Under each processor socket of a server, a steel plate of 78 x 114 mm with 4 mm corner radii is drawn up against the soldered underside of the circuit board, and this part keeps the two apart electrically. Measured from the socket's centre, four M3 studs pass from the plate up through the board at x ±29.3 and y ±51 mm, and capacitors hang from the board into a window of the plate, 9 mm wide and 15 mm long, centred at x 0, y -15. The clamp presses with 820 N, the board carries 12 V, only 0.5 mm is left for this part and the plate's clearance to the chassis floor, and 20,000 are needed a year.

The part has to insulate at low voltage, survive solder points pressing on it, and use as little of the 0.5 mm as it can. I choose flame-retardant polycarbonate film, 0.25 mm thick. That leaves 0.25 mm between plate and floor, before the clamp bows the plate.

Averaged over the plate the pressure is only 820 / (78 x 114) = 0.09 N/mm², but solder points concentrate it, so a trial assembly should be checked for punctures.

The outline follows the plate, 78 x 114 mm with 4 mm corners, so no steel faces the board bare. The capacitor window matches the plate's, 9 x 15 mm. The four stud holes are 3.4 mm, so the film drops over the M3 studs without tearing.

One stroke of a steel-rule die cuts everything.

The part in CadQuery (millimetres):

```python
"""Back film."""

import cadquery as cq

STUDS = [(x, y) for x in (-29.3, 29.3) for y in (-51, 51)]
FILM = 0.25
CAPACITOR_Y = -15                                            # a cluster under the socket
CAPACITOR_WINDOW = (9, 15)
SINK_W = 78
SINK_L = 114

thickness = FILM
hole = 3.4

window = (
    cq.Workplane("XY", origin=(0, CAPACITOR_Y, 0))
    .rect(*CAPACITOR_WINDOW)
    .extrude(thickness)
    .edges("|Z")
    .fillet(2)
)

plate = (
    cq.Workplane("XY")
    .rect(SINK_W, SINK_L)
    .extrude(thickness)
    .edges("|Z")
    .fillet(4)
    .cut(window)
    .faces(">Z")
    .workplane(origin=(0, 0, 0))
    .pushPoints(STUDS)
    .hole(hole)
)

result = plate
```
